- Holds one ear of a gear motor that hangs on a vehicle's axle, so that the motor can't turn round it.
- Datum: the axle's centre line. The ear's M16 bolt lies 160 mm from it horizontally, at the same height, parallel to the axle.
- The ear is 36 mm thick and rests flat against the lug's side. The bolt reaches about 16 mm past that face, and there is no room for a spanner behind.
- Steel floor 112 mm below the axle; upright steel bulkhead 270 mm from it, beyond the ear. Both can be welded to.
- Keep out of the gear case. It reaches 96 mm round the axle, and as far to both sides of a line that rises from the axle to the motor, 34 degrees off upright. So it leans over one of the motor's two lugs and away from the other; the same part serves as both.
- Stay lower than 220 mm above the floor, where another motor hangs.
- Load: 6.75 kN up or down at the bolt, reversing with the drive.
- 800 a year.

The bolt can't have a nut, so the lug itself must hold the thread. That sets the thickness: 15 mm of S355 gives the M16 nearly one diameter and uses almost all the bolt's reach. It is a flat laser-cut plate, tapped after welding so that the weld can't pull the thread out of line.

Its foot runs 70 mm along the floor and its back 104 mm up the bulkhead, so the vertical load goes into two welds at right angles. From there it reaches out to the bolt, with 26 mm from the hole's centre to the end and to the top. Its end stays 38 mm clear of the gear case where the case leans away. Where it leans over the lug, the end's upper corner lies 134 x cos 34° - 10 x sin 34° = 105.5 mm from the case's middle line, which leaves 9.5 mm.

Bending in the plate's own plane is slight. Where the floor weld begins, 40 mm from the bolt, the plate is 129 mm deep: 6,750 x 40 / 41,600 = 6.5 MPa.

Sideways it is more, as the ear sits beside the plate: their middles are 36 / 2 + 15 / 2 = 25.5 mm apart. If the 70 mm foot alone took that, it would see 6,750 x 25.5 / 2,625 = 66 MPa, under a fifth of the steel's yield strength of 355 MPa. But the load reverses, so the stress at the weld would swing by 2 x 66 = 132 MPa, and a fillet weld bears only about 70 MPa for two million swings. The foot therefore needs the weld to the bulkhead. The plate resists twisting on its way to the bulkhead (0.3 x 104 x 15³ / 2.6 / 110 = 368) about twice as stiffly as bending on its way to the floor (70 x 15³ / 12 / 112 = 176), so the bulkhead takes about two thirds. That leaves the foot some 22 MPa, a swing of 44 MPa. Both welds must run their full length, on both sides of the plate.

The model, in build123d:

```python
"""Torque lug. Takes one ear of a gear motor; the two ears pull against each other, and leave the axle free of the load.
Drawn lying flat: x runs from the axle toward the bulkhead, y up from the ground, which is 318 below the axle, and z through the thickness."""

from build123d import *

TYRE_D = 636
AXLE_Z = TYRE_D / 2
PLATE = 6
BELLY_Z = 200
FLOOR_Z = BELLY_Z + PLATE
BULKHEAD_X = 270
EAR_X = 160
TORQUE_LUG_T = 15
DOWN = (Align.CENTER, Align.CENTER, Align.MAX)


def holes(plane, points, diameter, depth):
    """Drills the piece in hand from the plane, against its normal."""
    if points:
        with Locations(*[plane.location * Pos(*p) for p in points]):
            Cylinder(diameter / 2, depth, align=DOWN, mode=Mode.SUBTRACT)


def level(z):
    return Plane.XY.offset(z)


def flat(points, thickness, corner=0, bores=(), windows=()):
    """A flat plate from its outline, with (diameter, places) of holes and outlines of windows."""
    with BuildPart() as plate:
        with BuildSketch() as blank:
            Polygon(*points, align=None)
            for window in windows:
                Polygon(*window, align=None, mode=Mode.SUBTRACT)
            if corner:
                fillet(blank.vertices(), corner)
        extrude(amount=thickness, dir=(0, 0, 1))
        for diameter, places in bores:
            holes(level(thickness), places, diameter, thickness)
    return plate.part


nose, top = EAR_X - 26, AXLE_Z + 26

result = flat([(BULKHEAD_X, FLOOR_Z), (BULKHEAD_X, AXLE_Z - 8), (EAR_X + 16, top), (nose + 16, top), (nose, top - 16), (nose, AXLE_Z - 18), (EAR_X + 40, FLOOR_Z)], TORQUE_LUG_T,
            bores=[(16, [(EAR_X, AXLE_Z)])])
```
